- Long side wall of a battery trolley that carries a lift; welded to a tray 1000 mm long.
- Datum: middle of the length, floor level, trolley's centre plane. Outer face at x = 173, from z = 35 to 320.
- Axles: y = ±400, z = 75. Flange bearings need a 35 mm hole and two M10 bolts 90 mm apart, level. Up to 550 N per wheel.
- Castor jacks: y = ±262, z = 225, four M8 each on 54 x 90 mm.
- The lift's feet are welded on top, from x = 148 to 166.
- A cover rests on top, out to x = 141, held by M5 screws at x = 134, y = ±230 and ±470.
- Batteries, 138 mm wide and 216 mm high over their poles, leave sideways over a stop whose top is at z = 63.4. That opening needs a sealed, screwed hatch.
- 300 a year, left and right.

One sheet, 3.04 mm mild steel, is laser cut and bent once. The wall carries bearings and jacks. A flange 50 mm wide along its top carries the lift's feet and the cover, and stiffens the wall above its large opening.

The opening is 390 x 225 mm, from z = 63 to 288. A battery lifted over the stop passes with about 8 mm to spare above its poles. Eight 6.4 mm holes round it take clinch nuts for the hatch, because the far side can't be reached with a spanner. Four more in the flange hold the cover.

Every hole pattern is symmetrical about the middle of the length. The same piece, turned half round, therefore serves left and right, and the shop cuts 300 alike.

The part in CadQuery (millimetres):

```python
"""Chassis side. The right one, about the middle of its length. Batteries and fuses come out through its hatch, with the lift at any height."""

import cadquery as cq

WHEEL_D = 150
AXLE_Y = (-90, 710)
AXLE_Z = WHEEL_D / 2
TUB_X, TUB_Y, TUB_Z, TUB_T, TUB_BEND, TUB_FLANGE = 173, (-190, 810), (35, 320), 3.04, 3.2, 50
TUB_MID = sum(TUB_Y) / 2
TUB_LEN = TUB_Y[1] - TUB_Y[0]
COVER_SCREWS = (230, 470)
COVER_SCREW_X = 134
CLINCH_HOLE = 6.4
HATCH = (390, 225)
HATCH_Z = 175.5
HATCH_LAP = 21
JACK_Y = 262
JACK_BOLTS = (54, 90)
JACK_BOLT_Z = 225
UNIT_BOLTS = 90
UNIT_HOLE = 11

SIDE_AXLE, AXLE_HOLE = AXLE_Y[1] - TUB_MID, 35


def grid(centre, size):
    return sorted({(centre[0] + i * size[0] / 2, centre[1] + k * size[1] / 2) for i in (-1, 1) for k in (-1, 1)})


HATCH_SCREWS = [(i * (HATCH[0] + HATCH_LAP) / 2, k * (HATCH[1] + HATCH_LAP) / 2) for i in (-1, 0, 1) for k in (-1, 0, 1) if i or k]
FLANGE_NUTS = [k * y for k in (-1, 1) for y in COVER_SCREWS]
JACK_HOLES = [at for k in (-1, 1) for at in grid((k * JACK_Y, JACK_BOLT_Z), JACK_BOLTS)]
AXLES = [(y, AXLE_Z) for y in (-SIDE_AXLE, SIDE_AXLE)]
UNIT_HOLES = [(y + k * UNIT_BOLTS / 2, z) for y, z in AXLES for k in (-1, 1)]

# The section of the bent sheet
outer_bend = TUB_BEND + TUB_T
side = (
    cq.Workplane("XZ")
    .moveTo(TUB_X, TUB_Z[0])
    .lineTo(TUB_X, TUB_Z[1] - outer_bend)
    .tangentArcPoint((-outer_bend, outer_bend))
    .lineTo(TUB_X - TUB_FLANGE, TUB_Z[1])
    .lineTo(TUB_X - TUB_FLANGE, TUB_Z[1] - TUB_T)
    .lineTo(TUB_X - outer_bend, TUB_Z[1] - TUB_T)
    .tangentArcPoint((TUB_BEND, -TUB_BEND))
    .lineTo(TUB_X - TUB_T, TUB_Z[0])
    .close()
    .extrude(TUB_LEN / 2, both=True)
)

# Axles, their units and the jacks
side = (
    side.copyWorkplane(cq.Workplane("YZ", origin=(TUB_X, 0, 0)))
    .pushPoints(AXLES)
    .hole(AXLE_HOLE, TUB_T)
    .pushPoints(UNIT_HOLES)
    .hole(UNIT_HOLE, TUB_T)
    .pushPoints(JACK_HOLES)
    .hole(9, TUB_T)
)

# Hatch and its screws
hatch_plane = cq.Workplane("YZ", origin=(TUB_X, 0, HATCH_Z))
hatch = hatch_plane.rect(*HATCH).extrude(-TUB_T).edges("|X").fillet(10)
side = (
    side.cut(hatch)
    .copyWorkplane(cq.Workplane("YZ", origin=(TUB_X, 0, HATCH_Z)))
    .pushPoints(HATCH_SCREWS)
    .hole(CLINCH_HOLE, TUB_T)
)

# Cover screws, in the flange
side = (
    side.copyWorkplane(cq.Workplane("XY", origin=(0, 0, TUB_Z[1])))
    .pushPoints([(COVER_SCREW_X, y) for y in FLANGE_NUTS])
    .hole(CLINCH_HOLE, TUB_T)
)

result = side
```
